This nut turns the rotation of a slide's lead screw into carriage travel. The screw is rolled steel, Tr 14 × 3, right hand, greased but open to carton dust, turning at up to 300 rpm. Moving load is 1,230 N. When an operator winds the carriage into a stop it reaches 2,650 N, either way, with 3 Nm trying to turn the nut.

It goes into an aluminium block. From the block's face, a seat 34 mm across is 9 mm deep, and its floor has six M3 threads on a 26 mm circle, the first 30° from the horizontal. A 20 mm bore continues from the floor to 36 mm deep. A steel ring, 5 mm thick, lies on top, flush with the face, and its screws pass down to those threads.

A depot must be able to change the nut from that face. 1,500 a year.

Bronze runs on a steel screw with little grease and wears before the screw does, so the nut is turned from phosphor bronze.

Its flange is 4 mm thick, which with the 5 mm ring fills the 9 mm seat. Six 3.4 mm holes let the ring's screws pass through it. They stop the nut turning and hold it against pull; in the other direction the flange rests on the seat's floor. A 19.96 mm body centres it in the 20 mm bore.

At 28 mm overall, less a 2 mm chamfer at each end, it has eight full turns. Each offers π × 12.5 × 1.5 = 59 mm² of flank, so the moving load makes 2.6 N/mm² and the stop 5.6 N/mm². The body ends 33 mm deep, still inside its bore. Body, flange seat and thread are cut in one chucking, so the thread stands square to the seat.

CAD program (CadQuery, mm):

```python
"""Lead nut. z = 0 is the flange's outer face, 5 mm inside the block's face; z runs into the block."""

import math
import cadquery as cq

LEAD_IN = 0.5  # chamfer on the flange's rim and the body's end
SCREW_D, LEAD, FLANK_ANGLE = 14, 3, 30
PITCH_D = SCREW_D - LEAD / 2
CREST_CLEARANCE = 0.25
NUT_BORE = SCREW_D - LEAD
NUT_ROOT = SCREW_D + 2 * CREST_CLEARANCE
BACKLASH = 0.1
RING_SEAT_D = 34
RING_D = RING_SEAT_D - 0.2
RING_CIRCLE, RING_SCREWS, RING_START = 26, 6, 30
M3_CLEARANCE = 3.4
NUT_SEAT_D = 20
NUT_D = NUT_SEAT_D - 0.04
NUT_LENGTH = 28
NUT_FLANGE = 4
NUT_CHAMFER = 2
RING_HOLES = [(RING_CIRCLE / 2 * math.cos(a), RING_CIRCLE / 2 * math.sin(a)) for a in (math.radians(RING_START + k * 360 / RING_SCREWS) for k in range(RING_SCREWS))]


def turned(profile):
    """A solid of revolution about z through (diameter, z) points."""
    return cq.Workplane("XZ").polyline([(d / 2, z) for d, z in profile]).close().revolve(360, (0, 0, 0), (0, 1, 0))


def groove_width(d, outside=True):
    """Width of the trapezoidal groove at diameter d; the backlash comes off the screw."""
    flare = (d - PITCH_D) * math.tan(math.radians(FLANK_ANGLE / 2))
    return LEAD / 2 + BACKLASH + flare if outside else LEAD / 2 - flare


def thread_turn(root, mouth):
    """One turn of the groove, starting on +x at z = 0."""
    a, b = (groove_width(d, mouth > root) / 2 for d in (root, mouth))
    path = cq.Wire.makeHelix(LEAD, LEAD, PITCH_D / 2)
    return (
        cq.Workplane("XZ")
        .polyline([(root / 2, -a), (mouth / 2, -b), (mouth / 2, b), (root / 2, a)])
        .close()
        .sweep(path, isFrenet=True)
    )


mouth = NUT_BORE + 2 * NUT_CHAMFER
blank = turned([(mouth, 0), (RING_D - 2 * LEAD_IN, 0), (RING_D, LEAD_IN), (RING_D, NUT_FLANGE), (NUT_D, NUT_FLANGE),
                (NUT_D, NUT_LENGTH - LEAD_IN), (NUT_D - 2 * LEAD_IN, NUT_LENGTH), (mouth, NUT_LENGTH),
                (NUT_BORE, NUT_LENGTH - NUT_CHAMFER), (NUT_BORE, NUT_CHAMFER)])
turn = thread_turn(NUT_ROOT, NUT_BORE - 1).val()
thread = [turn.moved(cq.Location((0, 0, k * LEAD))) for k in range(-1, math.ceil(NUT_LENGTH / LEAD) + 1)]
holes = cq.Workplane("XY").pushPoints(RING_HOLES).circle(M3_CLEARANCE / 2).extrude(NUT_FLANGE)

result = cq.Workplane(obj=blank.val().cut(*thread)).cut(holes)
```
